A small electronics box on the back of a robot's base needs a lid that keeps out dust and splashes to IP 54. The box is cast aluminium with a rim of 160 × 116 mm, corners of 9 mm radius, and M4 threads 9 mm deep at (±71, ±49) from its centre; a 1 mm rubber gasket lies on the rim. The lid also carries the data socket, centred at (-40, -32). This socket has an M20×1 shank 9 mm long, a 25 mm hexagon outside and a 4 mm thin nut inside, and its plug is pulled by hand. 500 lids a year.

The lid has to press a gasket evenly and hold a socket that people tug at. A flat plate does both if the gasket is soft, so I laser-cut it from 3 mm 5052 aluminium and powder-coat it; no fold is needed.

On the 1 mm rubber gasket the lid would miss IP 54. Solid rubber takes about 1 MPa to give 0.15 mm, which is 5 N/mm on the box's 5 mm walls. Between screws 142 mm apart, half the lid's width, taken as a beam, would bow 2.9 mm under that, and the gasket would stay loose midway along the long sides. So I ask the gasket's designer for a soft closed-cell sponge 3 mm thick, of the same outline, with a steel spacer 2 mm long and 8 mm across round each screw. Squeezed by 1 mm, such a sponge presses with about 0.05 MPa, and the lid bows only 0.15 mm, which leaves 0.85 mm of squeeze midway. The lid keeps its shape for this. Its screws are M4 × 12: lid and spacer take 5 mm, and 7 mm go into the box's 9 mm threads.

The outline follows the box rim, 160 × 116 with 9 mm corners. The four 4.5 mm holes lie at the centres of those corner radii, so each screw's centre is 9 mm from both edges.

The socket hole is tapped M20×1. Three millimetres give three turns of thread, enough to locate the socket, and the thin nut behind locks it. Plate and nut together take 7 mm of the 9 mm shank. The thread is the only machining after the laser.

The part in build123d (millimetres):

```python
"""Resolver lid."""

import math
from collections import namedtuple
from build123d import *

FORE = (1, 0, 0)
LEFT = (0, 1, 0)
UP = (0, 0, 1)
ORIGIN = (0, 0, 0)
Holes = namedtuple("Holes", "kind spots way d depth over", defaults=[0])
Facing = namedtuple("Facing", "at way size over corner", defaults=[12])
Notch = namedtuple("Notch", "at way run")
Sheet = namedtuple("Sheet", "t corners holes flanges windows", defaults=[(), ()])


def facing(at, way):
    """The plane at a point whose normal is way."""
    return Plane(at, x_dir=LEFT if way[0] else FORE, z_dir=way)


def box(u0, u1, v0, v1, r=0):
    return [(u, v, r) if r else (u, v) for u, v in ((u0, v0), (u1, v0), (u1, v1), (u0, v1))]


DRAFT = 1.2
LEAD_IN = 0.5
PLAY = 0.04
GLAND_LEAD, GLAND_ANGLE = 1.8, 30
PITCH = {3: 0.5, 4: 0.7, 5: 0.8, 6: 1, 8: 1.25, 10: 1.5, 12: 1.75, 16: 2}
FINE = {8: 1, 10: 1, 18: 1.5, 20: 1, 23: 1}
CLEAR = {3: 3.4, 4: 4.5, 5: 5.5, 6: 6.6, 8: 9, 10: 11, 12: 14, 16: 18}
NOTCH_DEPTH = 1.5
NOTCH_RUN = 3
CASE_SIZE = (160, 116, 54)
LID_SCREWS = [(u, v) for u in (-71, 71) for v in (-49, 49)]
RESOLVER_LID = Sheet(3, box(-CASE_SIZE[0] / 2, CASE_SIZE[0] / 2, -CASE_SIZE[1] / 2, CASE_SIZE[1] / 2, 9), [(*p, CLEAR[4]) for p in LID_SCREWS])
LID_HOLES = {"socket thread": Holes("fine", [(-40, -32, RESOLVER_LID.t)], UP, 20, 6)}


def outline(corners):
    """A polygon; a third number rounds that corner."""
    with BuildSketch() as shape:
        Polygon(*[c[:2] for c in corners], align=None)
        for corner in corners:
            if len(corner) == 3:
                fillet(shape.vertices().sort_by_distance((*corner[:2], 0))[0], corner[2])
    return shape.sketch


def disc(d, at=(0, 0)):
    with BuildSketch() as shape:
        with Locations(at):
            Circle(d / 2)
    return shape.sketch


def sector(r0, r1, start, arc, corner=0, about=(0, 0)):
    with BuildSketch() as shape:
        with BuildLine():
            inner, outer = CenterArc(about, r0, start, arc), CenterArc(about, r1, start, arc)
            Line(inner @ 0, outer @ 0)
            Line(inner @ 1, outer @ 1)
        make_face()
        if corner:
            fillet([shape.vertices().sort_by_distance(end)[0] for end in (inner @ 0, inner @ 1, outer @ 0, outer @ 1)], corner)
    return shape.sketch


def drafted(sketch, plane, above, below=0, edge=0, draft=DRAFT):
    """The sketch drawn out to both sides of a parting plane, with draft and rounded edges."""
    with BuildPart() as slab:
        for height, way in ((above, 1), (below, -1)):
            if height:
                half = extrude(sketch, height, taper=draft, mode=Mode.PRIVATE).solid()
                half = half.fillet(edge, half.edges().group_by(Axis.Z)[-1]) if edge else half
                add(half if way > 0 else half.mirror(Plane.XY))
    return slab.part.moved(plane.location)


def prism(sketch, plane, length, edge=0):
    with BuildPart() as bar:
        extrude(sketch, length)
        if edge:
            ends = bar.edges().group_by(Axis.Z)
            fillet(ends[0] + ends[-1], edge)
    return bar.part.moved(plane.location)


def placed(at, way):
    return (Plane(at, z_dir=way) if way[0] and way[1] else facing(at, way)).location


def spun(corners, at=ORIGIN, way=UP, seam=0):
    """A profile of (radius, height) revolved about way."""
    with BuildPart() as body:
        with BuildSketch(Plane.XZ.rotated((0, 0, seam))):
            add(outline(corners))
        revolve(axis=Axis.Z)
    return body.part.moved(placed(at, way))


def pilot_hole(holes):
    """Diameter and full depth of the hole that is drilled before a tap or reamer."""
    if holes.kind == "ream":
        return round(holes.d - (0.2 if holes.d <= 13 else 0.5), 1), holes.depth + 1
    pitch = (FINE if holes.kind == "fine" else PITCH)[holes.d]
    return round(holes.d - pitch + 0.01, 1), holes.depth + 2 * pitch


def lead_in(holes):
    """Width and depth of the chamfer at the mouth of a fit."""
    return (GLAND_LEAD * math.tan(math.radians(GLAND_ANGLE)), GLAND_LEAD) if holes.kind == "gland" else (LEAD_IN, LEAD_IN)


def notch_cutter():
    width = 2 * (NOTCH_DEPTH + LEAD_IN)
    return drafted(slot(NOTCH_RUN + width, width), Plane.XY.offset(LEAD_IN), 0, width / 2 - PLAY, draft=45)


def machine(cuts):
    """Takes faces and holes off the piece that is being built."""
    for cut in cuts.values():
        if isinstance(cut, Facing):
            w, h = cut.size
            add(prism(outline(box(-w / 2, w / 2, -h / 2, h / 2, cut.corner)), facing(cut.at, cut.way), cut.over), mode=Mode.SUBTRACT)
            continue
        if isinstance(cut, Notch):
            add(notch_cutter().moved(Plane(cut.at, x_dir=cut.run, z_dir=cut.way).location), mode=Mode.SUBTRACT)
            continue
        r, (wider, deeper) = cut.d / 2, lead_in(cut)
        mouth = [(r + wider, cut.over + 0.1), (r + wider, 0), (r, -deeper)] if cut.kind in ("seat", "gland") else [(r, cut.over + 0.1)]
        floor = [(0, -cut.depth - 0.3 * cut.d * (cut.kind == "blind"))]
        if cut.kind in ("tap", "fine", "ream"):
            d, depth = pilot_hole(cut)
            floor = [(d / 2, -cut.depth), (d / 2, -depth), (0, -depth - 0.18 * d)]
        tool = spun([(0, cut.over + 0.1), *mouth, (r, -cut.depth), *floor])
        with Locations(*[placed(p, cut.way) for p in cut.spots]):
            add(tool, mode=Mode.SUBTRACT)


def pierced(corners, holes, windows=()):
    with BuildSketch() as shape:
        add(outline(corners))
        for u, v, d in holes:
            add(disc(d, (u, v)), mode=Mode.SUBTRACT)
        for window in windows:
            add(outline(window), mode=Mode.SUBTRACT)
    return shape.sketch


def slot(length, width, at=(0, 0), turn=0):
    with BuildSketch() as shape:
        with Locations(at):
            SlotOverall(length, width, rotation=turn)
    return shape.sketch


def folded(sheet):
    """A sheet with its flanges bent up square, on an inner radius of one thickness."""
    t = sheet.t
    with BuildPart() as piece:
        extrude(pierced(sheet.corners, sheet.holes, sheet.windows), t)
        for flange in sheet.flanges:
            run = Vector(flange.b) - Vector(flange.a)
            along, out = run.normalized(), run.normalized().cross(Vector(UP))
            add(prism(sector(t, 2 * t, -90, 90, about=(0, 2 * t)), Plane(flange.b, x_dir=out, z_dir=-along), run.length))
            leaf = pierced([(0, 2 * t), (run.length, 2 * t), *flange.corners], flange.holes)
            add(prism(leaf, Plane(Vector(flange.a) + out * t, x_dir=along, z_dir=out), t))
    return piece.part


with BuildPart() as piece:
    add(folded(RESOLVER_LID))
    machine(LID_HOLES)

result = piece.part
```
